- A relief valve's poppet carries an O-ring, 10 x 2 mm, on its face. This ring surrounds the O-ring and stops it from being pulled out when the valve opens.
- Measured from the poppet's sealing face, on its axis:
  - the poppet's inner groove wall is a cone, 10.3 mm across at 0 and 9 mm at 1.6 mm, where the groove's floor lies;
  - from 1.6 to 4 mm the poppet is a plain 15.04 mm cylinder;
  - at 4 mm it has a 16.8 mm collar.
- The poppet is aluminium 6061-T6. Nothing may come loose in service.
- The pair moves 3 mm inside a 19 mm bore, and the escaping gas passes round it.
- Vacuum on one side; melt water, and nitrogen at up to 70 °C.
- 300 a year.

The ring has to narrow toward the face so that the O-ring can't leave. Its inside is a cone, 13.7 mm at the face and 15 mm at the groove's floor. With the poppet's own cone that makes a mouth 1.7 mm wide for a 2 mm cord, and a floor 3 mm wide where the rubber has room to spread.

Above the cone the bore is 15 mm, 0.04 mm smaller than the poppet, so the ring is pressed on and needs no screw or glue. The stretch gives at most 69,000 x 0.04 / 15 = 184 MPa, below the 240 MPa or so at which 6061-T6 yields. A 0.2 mm chamfer starts the press fit.

The outside is 16.8 mm, level with the collar. It leaves 1.1 mm all round for gas and a wall of 0.9 mm.

It is turned from 6061 bar, the poppet's own alloy, so the fit stays the same when warm.

The model, in CadQuery:

```python
"""Poppet shroud."""

import cadquery as cq

POPPET_D = 16.8
SHROUD_L = 4
DOVETAIL_D, DOVETAIL_MOUTH, DOVETAIL_FLOOR, DOVETAIL_DEPTH = 12, 1.7, 3, 1.6  # between poppet and shroud; it traps the O-ring

shroud = (
    cq.Workplane("XZ")
    .polyline([
        ((DOVETAIL_D + DOVETAIL_MOUTH) / 2, 0),
        (POPPET_D / 2, 0),
        (POPPET_D / 2, SHROUD_L),
        ((DOVETAIL_D + DOVETAIL_FLOOR) / 2, SHROUD_L),
        ((DOVETAIL_D + DOVETAIL_FLOOR) / 2, DOVETAIL_DEPTH),
    ])
    .close()
    .revolve(360, (0, 0, 0), (0, 1, 0))
    .faces(">Z").edges(cq.selectors.RadiusNthSelector(0)).chamfer(0.2)
)

result = shroud
```
